Behind the litter rotor of a barn robot a rubber flap hangs from an aluminium guard plate and catches thrown litter. We need something to hold the flap's upper edge against the plate along its whole length.

The flap is 1.5 mm thick and 880 mm long. Flap and plate share nine 4.1 mm holes in one level row, 106 mm apart and centred on the robot. The flap's top edge is 8 mm above the row. The plate is 3 mm thick and can be reached from the rotor's side. The blades come no nearer to the flap than about 40 mm.

Litter strikes the flap all the time the rotor turns, and the rubber must not tear at its holes. Expect ammonia and damp. 50 a year.

Fasteners alone would hold the rubber at nine points and pull at its holes. A strip 1.5 mm thick spreads the clamping some 20 to 30 mm to each side of a rivet. In the middle of the 106 mm between them it presses no more, but still keeps the rubber from lifting off the plate.

I cut it by laser from 1.5 mm 5052-H32 sheet, 880 mm long like the flap. It is 16 mm high, 8 mm to each side of the hole row, so its top is level with the rubber's and the flap below it can swing toward the rotor. Backward it swings only below the plate's lower edge, 30 mm under the hole row. The corners have a 4 mm radius and don't cut into the rubber.

The holes are 4.1 mm, for 4 mm blind rivets set from the rotor's side. Strip, rubber and plate together are 6 mm thick. Aluminium matches the plate and needs no coating here. At 1.5 mm the strip takes little of the 40 mm left to the blades.

The part in CadQuery (millimetres):

```python
"""Flap strip. x = 0 is the robot's middle, y = 0 the face toward the rotor, z = 0 the barn floor, 50 below the hole row."""

import cadquery as cq

FLAP_X = 440
FLAP_LAP = 8
FLAP_T = 1.5
FLAP_HOLE = 4.1
FLAP_Z = 50
FLAP_RIVETS = [(106 * k, FLAP_Z) for k in range(-4, 5)]

# sketches in x and z; the normal is -y
result = (
    cq.Workplane("XZ")
    .center(0, FLAP_Z)
    .rect(2 * FLAP_X, 2 * FLAP_LAP)
    .extrude(-FLAP_T)
    .edges("|Y")
    .fillet(4)
)

rivet_holes = cq.Workplane("XZ").pushPoints(FLAP_RIVETS).circle(FLAP_HOLE / 2).extrude(-FLAP_T)
result = result.cut(rivet_holes)
```
